Nine hand valves on a router's vacuum table draw from one common duct, which this part forms; one machine needs one, so 40 a year. The valves stand in a row at 135 mm pitch, centred on the duct, each in a steel weld-on socket 40 mm across whose foot ends 15 mm above the duct's axis. Two steel brackets, 6.35 mm thick, with their inner faces 600 mm either side of the middle, hold the duct in 60.7 mm holes. A 2 inch socket-weld cap closes one end and a 2 inch socket-weld elbow leads from the other to the blower, each covering 33 mm. The suction is 0.3 bar, and turning a valve takes 3 Nm, applied by hand 87 mm above the axis.

The fittings are 2 inch socket-weld steel, and the valves' hand force ends in this duct. Steel pipe, 60.3 x 3.9 mm, can be welded to all of them and carries the valves without a frame of its own. Plastic pipe couldn't be welded to them.

The pipe is sawn to 1,320 mm. That leaves 53.65 mm outside the brackets at each end, of which the cap and the elbow cover 33 mm. The other 20.65 mm is bare pipe, with room for the electrode and for the fillet weld that seals each fitting to the pipe. A pipe of 1,280 mm would leave only 0.65 mm between fitting and bracket, too little for that weld.

Nine 40.2 mm seats are milled through the upper wall with the pipe in V-blocks, so all the sockets stand in one plane. A 40 mm socket enters with 0.2 mm of play. The seat has no shoulder, so a jig holds the socket's foot 15 mm above the duct's axis while it is tacked; then it is welded round. Between seats 94.8 mm of whole pipe remains. The 52.5 mm bore is the common air path, less the 11 mm that the sockets reach into it.

The part in CadQuery (millimetres):

```python
"""Manifold."""

import cadquery as cq

VALVE_X = [135 * k for k in range(-4, 5)]
VALVE_PORT = 40
MANIFOLD = (60.3, 3.9)
MANIFOLD_HALF = 660  # leaves 20.65 of bare pipe between each bracket and its fitting, to weld on


d, wall = MANIFOLD
pipe = (
    cq.Workplane("YZ", origin=(-MANIFOLD_HALF, 0, 0))
    .circle(d / 2)
    .circle(d / 2 - wall)
    .extrude(2 * MANIFOLD_HALF)
)
ports = (
    cq.Workplane("XY")
    .pushPoints([(x, 0) for x in VALVE_X])
    .circle((VALVE_PORT + 0.2) / 2)
    .extrude(d)
)

result = pipe.cut(ports)
```
